This is the frame of a control panel on a bench instrument, 1,000 a year. It lies on a seat that slopes 20°. Datum: the panel's front left corner on that seat; x right, v up the slope, h outward, in mm.

- Room: x -0.5 to 205.5, v -0.9 to 112.
- Seat: holes for M3 screws at x 16 and 192, v 21.5 and 84.5; an opening at x 52 to 180, v 25.5 to 93.5.
- Keypad film, 172 x 73, from (32.5, 19.5). It must lie flat.
- Under the film: a key board, 150 x 32 x 0.8, from (49, 25.5), plug below at (163, 34.5); a clear pane, 90 x 23 x 0.8, from (70, 58).
- Display centred at (115, 69.5): board 116 x 37, holes 108 x 29, view 82 x 17, glass 7.9 above the board.
- The lid to the right is crowned, 2.8 high at front and back, 9.8 midway.

Keys take 5 N. Spills occur.

A flat film has to sit beside a crowned lid. The outside therefore repeats the lid's crown, and a flat is cut into it 6.5 mm above the seat. At the film's front and back edges the crown is still 6.8 mm high, so the flat is let in along its whole length.

Key board and pane lie in pockets 0.8 mm deep, their own thickness. The film then runs over both without a step. Below the pockets 1.7 mm of the 2.5 mm skin remains. Windows of 83 x 18 and 22 x 12 mm open to the display and the key board's plug.

Four bosses reach through the seat's opening and hold the display's board 10.7 mm under the flat. Skin and glass take 2.5 + 7.9 = 10.4 mm, so 0.3 mm stays free and the skin does not rest on the glass.

Four more bosses hold M3 inserts. The screws come from inside, which leaves no screw holes in the face for spills to enter.

Injection moulding in ABS V0 forms the crown, pockets and bosses together.

The part in CadQuery (millimetres):

```python
"""Bezel. The brief's datum lies at x 106, y 12.5, z -2.8 here; y runs up the slope, z outward."""

import math
import cadquery as cq

SEAT = 2.8
SKIN, CROWN, CROWN_V = 2.5, 7, (12.5, 124)
BEZEL_X = (106, 311)
PAD_X = (138.5, 310.5)
PAD_H = 3.7
KEY_BOARD_X = (155, 305)
KEY_BOARD_V = (38, 70)
KEY_BOARD_T = 0.8
KEY_PLUG = (269, 47)
LCD_AT, LCD_VIEW, LCD_HOLES, LCD_H = (221, 82), (82, 17), (108, 29), -7
PANE_X, PANE_V = (176, 266), (70.5, 93.5)  # clear pane, sealed under the film
BEZEL_SCREWS = [(x, v) for x in (122, 298) for v in (34, 97)]


def mid(span):
    return sum(span) / 2


def grown(span, by):
    return span[0] - by, span[1] + by


def about(centre, size):
    return centre - size / 2, centre + size / 2


def corners(at, dx, dy):
    return [(x, y) for x in about(at[0], dx) for y in about(at[1], dy)]


def block(x, y, z, r):
    """A box over three spans, its upright edges rounded."""
    return (
        cq.Workplane("XY", origin=(mid(x), mid(y), z[0]))
        .box(x[1] - x[0], y[1] - y[0], z[1] - z[0], centered=(True, True, False))
        .edges("|Z")
        .fillet(r)
    )


def bosses(points, d, z, draft):
    """Round bosses hanging from z[0] down to z[1]; draft narrows them on the way."""
    high = z[0] - z[1]
    boss = cq.Solid.makeCone(
        d / 2,
        d / 2 - high * math.tan(math.radians(draft)),
        high,
        cq.Vector(0, 0, z[0]),
        cq.Vector(0, 0, -1),
    )
    return cq.Workplane("XY").pushPoints(points).eachpoint(lambda loc: boss.moved(loc))


def holes(points, d, z):
    return (
        cq.Workplane("XY", origin=(0, 0, z[0]))
        .pushPoints(points)
        .circle(d / 2)
        .extrude(z[1] - z[0])
    )


def crowned(x, inset=0):
    """A cap with the console's crown on it."""
    half = (CROWN_V[1] - CROWN_V[0]) / 2
    radius = (half**2 + CROWN**2) / (2 * CROWN)
    drum = (
        cq.Workplane("YZ", origin=(x[0] - 1, 0, 0))
        .center(mid(CROWN_V), CROWN - radius)
        .circle(radius - inset)
        .extrude(x[1] - x[0] + 2)
    )
    return (
        cq.Workplane("XY", origin=(mid(x), mid(CROWN_V), -SEAT - inset))
        .rect(x[1] - x[0] - 2 * inset, CROWN_V[1] - CROWN_V[0] - 2 * inset)
        .extrude(CROWN + 1 + SEAT + inset, taper=1)
        .intersect(drum)
    )


def keypad_flat(inset=0):
    """The space above the keypad, with a sloped end."""
    x, low, high = PAD_X[0] - 4 - inset, PAD_H - inset, 7.5
    return (
        cq.Workplane("XZ", origin=(0, 140, 0))
        .polyline([
            (x + high * math.tan(math.radians(25)), low),
            (400, low),
            (400, low + high),
            (x, low + high),
        ])
        .close()
        .extrude(140)
    )


bezel = crowned(BEZEL_X).cut(keypad_flat())
bezel = bezel.cut(crowned(BEZEL_X, SKIN).cut(keypad_flat(SKIN)))
bezel = bezel.union(bosses(BEZEL_SCREWS, 8, (3.4, -SEAT), 1))
bezel = bezel.cut(block(grown(KEY_BOARD_X, 0.3), grown(KEY_BOARD_V, 0.3), (PAD_H - KEY_BOARD_T, PAD_H), 2))
bezel = bezel.cut(block(grown(PANE_X, 0.3), grown(PANE_V, 0.3), (PAD_H - KEY_BOARD_T, PAD_H), 1))
bezel = bezel.cut(holes(BEZEL_SCREWS, 4, (-SEAT, 2.3)))
bezel = bezel.union(bosses(corners(LCD_AT, *LCD_HOLES), 5.6, (2, LCD_H), 1))
bezel = bezel.cut(holes(corners(LCD_AT, *LCD_HOLES), 1.8, (LCD_H, 0.5)))

# windows for the display and the keypad's plug
bezel = bezel.cut(block(about(LCD_AT[0], LCD_VIEW[0] + 1), about(LCD_AT[1], LCD_VIEW[1] + 1), (0, 5), 1))
bezel = bezel.cut(block(about(KEY_PLUG[0], 22), about(KEY_PLUG[1], 12), (0, 5), 1))

result = bezel
```
